Users of a tabletop disinfecting box see this panel first. It covers the lid's electronics, and a hand presses on it to shut the lid.

Measured from the centre of the recess floor that it sits on, in millimetres, with y to the rear:

- The recess is 232.8 x 258.8 and 2 deep, with sides bowed to about R789 and corners of R49.
- Four round keys, 14.1 across, come up at x ±12.25 and ±36.75, y -114.5. Their faces stand 4.1 above the floor at the middle and slope 5.5° up to the rear. They travel 0.3 and must stay proud when pressed.
- A 2.6 hole in the 2 thick floor, at (0, -125), is there to align panel and keys.
- Four screw bosses, 6.6 across, stand 2.5 above the floor at (±25, -93) and (±46, -43). So does a gate stub, 4 across, at the centre.
- A lit display lies below, 76 x 50 at y -59. It must be readable when on and unseen when off.
- Wet hands and a damp cloth are normal.
- 20,000 a year, without paint.

The display has to vanish when dark, which asks for a tinted, clear plastic. Polycarbonate also bears a hand pushing the lid shut. It is moulded in a polished cavity, so that no paint or separate window is needed.

The panel rises 7 mm to a crown. This stiffens it and lets water run off. At the keys the crown's slope is about 5.5°, the same as their faces, and its surface is about 3.5 mm above the recess floor. The keys therefore stand some 0.6 mm proud, less the thickness of the tape that lifts the panel. The tape must be no thicker than 0.15 mm: after their 0.3 mm stroke the keys then still stand 0.6 - 0.15 - 0.3 = 0.15 mm above the panel.

The outline leaves 0.4 mm all round in the recess. A flat land 7 mm wide runs round the underside and gives double-sided tape a seat. Inside it the wall is between 2 and about 3 mm thick. The hollow clears the front pair of screw bosses by only about 0.1 mm, to which the tape adds its thickness.

The key holes are 14.8 mm, or 0.35 mm clear a side. A 2.4 mm peg in the floor's hole sets them true to the keys before the tape grips.

Left open, these gaps let water from wet hands or a cloth run through to the electronics. A clear polyester film, 96 x 23 mm and 0.15 mm thick, therefore covers all four holes. It is glued to the panel before that goes into the lid, with 0.05 mm of acrylic adhesive in an unbroken band, at least 3.2 mm wide, round each hole.

A flat film would hold the keys down, as they stand 0.6 - 0.15 = 0.45 mm above the panel and travel only 0.3 mm. The film is therefore embossed 0.8 mm high and 16 mm across over each key, which leaves 0.8 + 0.05 - 0.45 = 0.4 mm free above a key at rest. A finger pushes the film down by 0.4 + 0.3 = 0.7 mm, so over a pressed key it still stands 0.8 - 0.7 = 0.1 mm proud of the film around it.

The part in FreeCAD (millimetres):

```python
"""Top panel. Tinted: the display shines through it and is unseen when dark.

Heights are measured from the table: the recess floor is at z 145.
"""

from math import hypot, radians, sqrt, tan
import FreeCAD as App
import Part
from FreeCAD import Vector

WIDTH, DEPTH, BOW, CORNER = 254, 280, 800, 60
TOP = 147
CROWN = 7
THIN = 2
DRAFT = 0.5
PLAY = 0.3
PANEL_INSET, PANEL_LAND = 11, 7
PEG_Y, PEG_D = -125, 2.4  # sets the panel to the keys
KEY_D = 14.2
KEY_PITCH = 24.5
KEY_Y = -114.5
KEYS = [(k - 1.5) * KEY_PITCH for k in range(4)]


def bowed(width, depth, bow, corner, z):
    """Four bowed sides with round corners, at height z."""
    # distances from the middle to the centres of the side and end bows
    a, b = bow - width / 2, bow - depth / 2
    span = hypot(a, b)
    ux, uy = b / span, a / span

    # centre of the corner round, and where it meets the side and the end
    reach = sqrt((bow - corner) ** 2 - (span / 2) ** 2)
    cx, cy = -a / 2 + reach * ux, -b / 2 + reach * uy
    grow = bow / (bow - corner)
    x1, y1 = -a + (cx + a) * grow, cy * grow
    x2, y2 = cx * grow, -b + (cy + b) * grow
    xm, ym = cx + corner * ux, cy + corner * uy

    points = [
        Vector(x, y, z)
        for x, y in (
            (x1, -y1),
            (width / 2, 0),
            (x1, y1),
            (xm, ym),
            (x2, y2),
            (0, depth / 2),
            (-x2, y2),
            (-xm, ym),
            (-x1, y1),
            (-width / 2, 0),
            (-x1, -y1),
            (-xm, -ym),
            (-x2, -y2),
            (0, -depth / 2),
            (x2, -y2),
            (xm, -ym),
            (x1, -y1),
        )
    ]
    return Part.Wire(
        [Part.Arc(*points[i : i + 3]).toShape() for i in range(0, 16, 2)]
    )


def plan(inset, z):
    """The box's outline, inset from the seam."""
    return bowed(WIDTH - 2 * inset, DEPTH - 2 * inset, BOW - inset, CORNER - inset, z)


def post(x, y, d, root, tip, draft=DRAFT):
    """A round boss, d across at its tip."""
    high = abs(tip - root)
    return Part.makeCone(
        d / 2 + high * tan(radians(draft)),
        d / 2,
        high,
        Vector(x, y, root),
        Vector(0, 0, tip - root),
    )


def dome(inset, z):
    """The crown of the top panel."""
    edge = plan(inset, 0)
    sections = [
        edge.scaled(s).translated(Vector(0, 0, z + CROWN * (1 - s * s)))
        for s in (1, 0.8, 0.6, 0.4, 0.2, 0.05)
    ]
    # solid, not ruled, not closed, of degree 8 at most
    return Part.makeLoft(sections, True, False, False, 8)


# holes for the keys; a clear film, glued on top all round them, keeps water out
keys = [
    Part.makeCylinder(KEY_D / 2 + PLAY, 10, Vector(x, KEY_Y, TOP - 5)) for x in KEYS
]

result = (
    Part.Face(plan(PANEL_INSET, TOP))
    .extrude(Vector(0, 0, -THIN))
    .fuse(dome(PANEL_INSET, TOP))
    .cut(dome(PANEL_INSET + PANEL_LAND, TOP - THIN))
    .fuse(post(0, PEG_Y, PEG_D, TOP - THIN, TOP - 2 * THIN))
    .cut(keys)
)
Part.show(result)
```
